A servo motor's stator has twelve wound teeth. This part insulates one end of a tooth and guides its coil. Datum: motor axis for radii, end face of the steel stack for heights.

- Tooth: 4.6 mm wide, radius 18.1 to 25 mm. Each tooth has a 30° sector.
- Two tabs, 2.4 x 1 x 0.2 mm, may stand on the stack at radii 20 and 24.5 mm.
- A dovetail groove in the stack's back is 2.7 mm wide at radius 26.5 and 2.06 mm at 27.3.
- Coil: 0.53 mm wire, rising to 4.9 mm at its outer side and 3.2 mm at its inner side.
- Two 0.8 mm pins at radial position 25.85, 3.1 mm either side of the middle, held 2.4 mm deep from height 4.
- A circuit board rests at height 5.2 mm.
- Stator bore radius 17 mm, housing bore radius 27.95 mm.
- The same cap sits at both ends of the stack. At the front end the housing narrows to radius 27.35 mm, and 5.5 mm from the stack a ledge reaches in to radius 26.5 mm.
- A dowel in the housing reaches in to radius 27.35 mm. The stack slides in along it by one of its grooves, front caps first.
- 105 °C running, soldering at the pins, then potting in epoxy.
- 1,200,000 a year.

The pins are soldered while they sit in this part, so it needs a plastic that keeps its shape under that heat. I mould it in PPS-GF40, parted on the face that lies on the stack.

A 0.8 mm bridge covers the tooth. Its edges are rounded to 0.7 mm so that the wire bends without a sharp corner. Pockets 0.25 mm deep clear the steel tabs. An inner flange, 3.4 mm high, just tops the coil there and stays 0.2 mm behind the bore. The outer wall is 4 mm high and 11.4 mm wide, which leaves 1.9 mm to the next cap.

A post in the middle rises to 5.2 mm and carries the board clear of the coil. The pin holes leave less than 0.5 mm of plastic toward the coil, so a pin's barbs should bite along the wall, where there is more.

A dovetail peg, 1.5 mm long with 0.05 mm of play, locates the cap in the stack's groove without a hole through the tooth.

The part in build123d (millimetres):

```python
"""End cap."""

from build123d import *

FLANGE = 60
HALF = FLANGE / 2
TOOTH_W = 4.6
SHOE_X = 18.1
YOKE_X = 25
TAB = (2.4, 1, 0.2)
TAB_X = (20, 24.5)
DOVETAIL_X, DOVETAIL_NECK_X, DOVETAIL_W, DOVETAIL_NECK = 26.5, 27.3, 2.7, 2.06  # behind each tooth, where little flux runs
PEG_H = 1.5
PEG_PLAY = 0.05
CAP_FLOOR, CAP_BEND, CAP_IN_X, CAP_IN_W, CAP_IN_H = 0.8, 0.7, 17.2, 8, 3.4
CAP_R, CAP_W, CAP_H, CAP_POST_W, CAP_POST_H = 27.2, 11.4, 4, 3, 5.2
PIN_D = 0.8
PIN_X = 25.85
PIN_Y = 3.1
PIN_SUNK = 2.4
MOULD_DRAFT = 1
UP = (Align.CENTER, Align.CENTER, Align.MIN)
DOWN = (Align.CENTER, Align.CENTER, Align.MAX)


def dovetail(play=0):
    """The groove in a segment's back: the winding machine grips it, and it takes the end caps' pegs and the housing's dowel."""
    side = [(DOVETAIL_X + play, DOVETAIL_W / 2 - 1.5 * play), (DOVETAIL_NECK_X, DOVETAIL_NECK / 2 - play), (HALF, DOVETAIL_NECK / 2 - play)]
    with BuildSketch() as outline:
        Polygon(*[(x, -y) for x, y in side], *side[::-1], align=None)
    return outline.sketch


with BuildPart() as cap:
    with BuildSketch(Plane.YZ.offset(CAP_IN_X + 0.5)) as bridge:
        Rectangle(TOOTH_W, CAP_FLOOR, align=(Align.CENTER, Align.MIN))
        fillet(bridge.vertices().group_by(Axis.Y)[-1], CAP_BEND)
    extrude(amount=YOKE_X - CAP_IN_X)
    with BuildSketch():  # inner flange
        with Locations(((CAP_IN_X + SHOE_X) / 2, 0)):
            RectangleRounded(SHOE_X - CAP_IN_X, CAP_IN_W, 0.3)
    extrude(amount=CAP_IN_H, taper=MOULD_DRAFT)
    for width, high in ((CAP_W, CAP_H), (CAP_POST_W, CAP_POST_H)):  # outer wall, and the post that carries the board
        with BuildSketch():
            with Locations((YOKE_X, 0)):
                Rectangle(HALF, width, align=(Align.MIN, Align.CENTER))
            Circle(CAP_R, mode=Mode.INTERSECT)
        extrude(amount=high, taper=MOULD_DRAFT)
    with BuildSketch():  # peg
        add(dovetail(PEG_PLAY))
        Circle(CAP_R, mode=Mode.INTERSECT)
    extrude(amount=-PEG_H, taper=MOULD_DRAFT)
    with Locations(*[(x, 0) for x in TAB_X]):  # room for the last sheet's tabs
        Box(TAB[0] + 0.2, TAB[1] + 0.3, TAB[2] + 0.05, align=UP, mode=Mode.SUBTRACT)
    with Locations((PIN_X, PIN_Y, CAP_H), (PIN_X, -PIN_Y, CAP_H)):
        Cylinder(PIN_D / 2, PIN_SUNK, align=DOWN, mode=Mode.SUBTRACT)

result = cap.part
```
